Four posts in a glass-cutting table hold an air duct above a base beam; 120 are needed a year. Each stands on the 200 mm wide beam, whose long edges are rounded to 20 mm, and meets the underside of the 200 mm wide duct 316 mm higher. On its front, a table frame is joined by a 15 mm plate, 184 wide and 116 high, centred 256 mm above the beam; its four M10 bolts sit 144 apart across and 50 apart in height, reach 10 mm past the plate, and can be reached only from the front. When glass is broken, the duct is pulled up with 9.4 kN, 168 mm behind its middle, shared by the four posts. When the broken halves are then drawn apart, the duct is pulled backward with up to 11.3 kN, 571 mm above the beam, shared likewise.

The load is small: 9.4 / 4 = 2.4 kN upward and, later, 11.3 / 4 = 2.8 kN backward on a post. The joints decide the shape.

I take square steel tube, 200 × 200 × 10, sawn to 316 and welded at both ends. Its left and right walls stand across the flat of the beam and carry the pull; the front and rear walls lie over the rounded edges, where the weld has to bridge a gap. The frame's plate ends only 2 mm below the duct, so the front weld there is ground flush with the post. The upward pull and its 0.4 kN m of bending stress the tube to little over 1 MPa; the backward pull bends its foot with 2.8 × 0.571 = 1.6 kN m, which makes just under 4 MPa.

The 10 mm wall is there for the bolts. Nobody can hold a nut inside the closed post, so the four M10 holes are tapped straight through the front wall, which gives one diameter of thread. At 72 from the middle they still lie on the flat, clear of the rounded corners. They are drilled in a jig so that all four posts meet the frame. Paint follows welding.

The part in CadQuery (millimetres):

```python
"""Front post."""

import cadquery as cq

FELT_Z = 920  # working height
FELT_T = 4
DECK_TOP = FELT_Z - FELT_T
PLANK_H = 100
DECK_Z = DECK_TOP - PLANK_H
BASE = (200, 200, 10)
BASE_Z = 250
BASE_TOP = BASE_Z + BASE[1] / 2
DUCT = (200, 150, 6)
DUCT_UNDER = DECK_Z - DUCT[1]
FRONT_POST = (200, 200, 10)
RUNNER_Z = 606
JOINT_BOLT_D = 10


def tube(section, length):
    """A length of hollow section; steel has outer corners of twice the wall."""
    w, h, wall = section
    outer = cq.Workplane("XY").rect(w, h).extrude(length).edges("|Z").fillet(2 * wall)
    inner = (
        cq.Workplane("XY")
        .rect(w - 2 * wall, h - 2 * wall)
        .extrude(length)
        .edges("|Z")
        .fillet(wall)
    )
    return outer.cut(inner)


post = tube(FRONT_POST, DUCT_UNDER - BASE_TOP)

# joint bolt holes, through the front wall only
bolt_holes = (
    cq.Workplane("XZ", origin=(0, -FRONT_POST[1] / 2, RUNNER_Z - BASE_TOP))
    .rarray(144, 50, 2, 2)
    .circle(JOINT_BOLT_D / 2)
    .extrude(-2 * FRONT_POST[2])
)

result = post.cut(bolt_holes)
```
